- Stops a gearbox that hangs on its output shaft from turning; the far end is held by a rubber bush on the cart's frame. 50 a year.
- Datum: output shaft axis. The bush's axis is parallel to it, 295 mm away.
- Gearbox face: round, 144 mm diameter, with four M10 tapped holes on a 115 mm circle, at 45° to the line toward the bush.
- A shaft collar of 63 mm diameter turns in the arm's plane.
- Bush: steel outer sleeve, 40 mm diameter and 20 mm long, held by a press fit.
- Load: 448 N m peak torque plus the drive's weight, together 1.7 kN at the bush, up or down.
- Dusty and dry.

A flat plate can reach from gearbox to bush, because both lie in one plane. Its outline is two arcs joined by tangents: R75 covers the gearbox face, R32 leaves 12 mm of metal round the bush.

Strength hardly matters. Just beyond the bolts, 60 mm from the shaft, the moment is 1.7 kN x 235 mm = 400 N m. The plate is 134 mm wide there, so it sees 9 MPa. The bush sets the thickness: 15 mm grips most of its 20 mm sleeve, where thin sheet would let it tilt.

An 80 mm hole clears the turning collar by 8.5 mm all round. Four 11 mm holes take the M10 bolts.

The blank is laser-cut from S235. The bush seat is cut small and then bored to 39.92 mm, since a press fit needs a rounder and truer hole than the laser leaves.

The part in FreeCAD (millimetres):

```python
"""Torque arm."""

import math

import FreeCAD as App
import Part
from FreeCAD import Vector

THICK = 15
GEARBOX_PCD = 115
ARM_L, ARM_R, ARM_EYE, ARM_HOLE = 295, 75, 32, 80
BUSH_D = 40
BUSH_SEAT = BUSH_D - 0.08


def ring(pcd, count, start=0, x=0):
    turns = [math.radians(start + 360 * k / count) for k in range(count)]
    return [(x + pcd / 2 * math.cos(a), pcd / 2 * math.sin(a)) for a in turns]


def sized(d, points):
    return [(x, y, d) for x, y in points]


def holes(rows, depth):
    """Round holes from rows of x, y and diameter."""
    return [Part.makeCylinder(d / 2, depth, Vector(x, y, 0)) for x, y, d in rows]


def link(r0, r1, centres):
    """Two circles on the x axis and the tangents between them."""
    lean = (r0 - r1) / centres
    rise = math.sqrt(1 - lean**2)
    a, b = Vector(r0 * lean, r0 * rise, 0), Vector(centres + r1 * lean, r1 * rise, 0)
    c, d = Vector(b.x, -b.y, 0), Vector(a.x, -a.y, 0)
    edges = [
        Part.LineSegment(a, b).toShape(),
        Part.Arc(b, Vector(centres + r1, 0, 0), c).toShape(),
        Part.LineSegment(c, d).toShape(),
        Part.Arc(d, Vector(-r0, 0, 0), a).toShape(),
    ]
    return Part.Face(Part.Wire(edges))


ARM_BOLTS = ring(GEARBOX_PCD, 4, 45)

arm = link(ARM_R, ARM_EYE, ARM_L).extrude(Vector(0, 0, THICK))
arm = arm.cut(holes([(0, 0, ARM_HOLE), (ARM_L, 0, BUSH_SEAT), *sized(11, ARM_BOLTS)], THICK))

result = arm
Part.show(result)
```
